Three positive plates of one battery cell must be joined to the negative strap of the next cell. The path carries 85 A, and 1.5 million are needed a year.

The datum is the middle of this part's underside, with x towards the next cell. Three lugs, each 1.6 mm thick in x and 8 mm wide, stand at x = -4.53, 0 and 4.53 mm and enter 2.5 mm from below. The cell walls are 8.3 mm either side of the datum. The cell's other strap is centred 15 mm away in y.

A plastic partition at x = 8.9 mm, 1 mm thick at its rim, ends 8.85 mm up. It can't be pierced. The joint with the next strap is fused by torch at its centreline, without melting the rim. Epoxy then encloses the joint, in a trough 11.6 mm long in x, 11 mm wide and closed 15.35 mm up.

The foundry has no lead yet. This build proves fit and assembly, not life in acid.

The current has to climb over the partition, so the part is a bar with a tab. It is cast straight onto the lugs, which joins all three plates in one step. Zinc is what the foundry can cast now; it wouldn't last in the acid, and it gives off hydrogen there, which can explode. So this build must stay dry, and assembly is asked to leave out the acid. For any cell that is filled, this strap is cast in lead, to the same shape. The plates' grids, the other straps and the terminals are zinc too, and their designers are asked to change to lead with it, since all of them are fused together. Until every one of these parts is cast in lead, no cell is filled.

The bar is 16.2 x 10.5 x 4.5 mm, with 1 degree of draft. That leaves 2 mm of metal above the lugs and about 0.2 mm to each cell wall, and it reaches far enough to carry the tab.

The tab is 3.5 x 9 mm and stands 0.8 mm clear of the partition, which leaves room for epoxy. It is cast straight, up to 16.45 mm above the underside, and its top is then fused into half of a bridge, 3.5 mm thick, that ends at the partition's centreline. The program draws it fused. The bridge passes 2 mm above the rim, so a steel comb can shield the plastic from the torch.

At 85 A the tab's narrowest section, about 28 mm², carries 3.0 A/mm². The bridge carries 2.7 A/mm². In lead, the tab and its half of the bridge together drop less than 10 mV.

CAD program (build123d, mm):

```python
"""Positive link strap. Its tab stands clear of the partition. Two tabs are melted down into a bridge, in a steel comb that shields the rim under it"""

from build123d import *

DRAFT = 0.5
CAST_DRAFT = 1
GRID_DRAFT = 15
CELL_PITCH = 17.8
FLOOR = 2.2
PARTITION = 1
REST_H = 0.8
RIM_Z = 108.5
CELL_L = CELL_PITCH - PARTITION
PLATE_H = 90
POSITIVES = 3
POSITIVE_T = 1.6
NEGATIVE_T = 1
STACK = 14.6  # a cell's plates and the glass mats between them, pressed together
LUG_W = 8
LUG_H = 7
MAT_T = 1.35
FOLD_R = POSITIVE_T / 2
REST_Z = FLOOR + REST_H
PLATE_Z = REST_Z + MAT_T + FOLD_R
STRAP_L, STRAP_W, STRAP_T, STRAP_R, LUG_DIP = 16.2, 10.5, 4.5, 0.5, 2.5
TAB_T, TAB_W, TAB_R, TAB_GAP, TAB_STOCK = 3.5, 9, 1, 0.8, 2.1
BRIDGE_T = 3.5
BRIDGE_GAP = 2
STRAP_Z = PLATE_Z + PLATE_H + LUG_H - LUG_DIP
BRIDGE_TOP = RIM_Z + BRIDGE_GAP + BRIDGE_T


def row(count, pitch):
    """Evenly spaced places about zero."""
    return [(i - (count - 1) / 2) * pitch for i in range(count)]


def plate_places(count):
    """One polarity's plates in a cell, upright and evenly spaced."""
    return [Pos(x, 0, PLATE_Z) * Plane.YZ.location for x in row(count, (STACK - NEGATIVE_T) / POSITIVES)]


def bands(width, y0, y1, xs=(0,), mode=Mode.ADD):
    """Sketches a rectangle from y0 to y1 about each x."""
    with Locations(*[(x, (y0 + y1) / 2) for x in xs]):
        Rectangle(width, y1 - y0, mode=mode)


def drafted(amount, angle=DRAFT, mode=Mode.ADD, axis=Axis.Z):
    """Extrudes the last sketch along the axis; a positive angle narrows it on the way."""
    solids = []
    for prism in extrude(amount=amount, mode=Mode.PRIVATE).solids():
        base, *sides, _ = prism.faces().sort_by(axis, reverse=amount < 0)
        solids.append(prism.draft(sides, Plane(base.center(), z_dir=-base.normal_at()), angle))
    add(solids, mode=mode)


def lugs(count, thickness):
    """The lugs of one polarity, as they stand in their strap."""
    with BuildPart() as lug:
        with BuildSketch():
            bands(LUG_W, PLATE_H, PLATE_H + LUG_H)
        drafted(thickness / 2, GRID_DRAFT)
        mirror(about=Plane.XY)
    with BuildPart() as tips:
        with Locations(*[Pos(0, 0, -STRAP_Z) * place for place in plate_places(count)]):
            add(lug.part)
    return tips.part


count = POSITIVES
thickness = POSITIVE_T
welded = True

tab_x = CELL_L / 2 - TAB_GAP - TAB_T / 2
with BuildPart() as strap:  # cast in lead; in zinc only for a build that stays dry
    with BuildSketch():
        RectangleRounded(STRAP_L, STRAP_W, STRAP_R)
    drafted(STRAP_T, CAST_DRAFT)
    with BuildSketch(Plane((tab_x, 0, STRAP_T))):
        RectangleRounded(TAB_T, TAB_W, TAB_R)
    drafted(BRIDGE_TOP - STRAP_Z - STRAP_T + (-BRIDGE_T if welded else TAB_STOCK), CAST_DRAFT)
    if welded:
        with BuildSketch(Plane((CELL_PITCH / 2, 0, BRIDGE_TOP - STRAP_Z))):
            RectangleRounded(CELL_PITCH - 2 * tab_x + TAB_T, TAB_W, TAB_R)
        extrude(amount=-BRIDGE_T)
        split(bisect_by=Plane.YZ.offset(CELL_PITCH / 2), keep=Keep.BOTTOM)
    add(lugs(count, thickness), mode=Mode.SUBTRACT)

result = strap.part
```
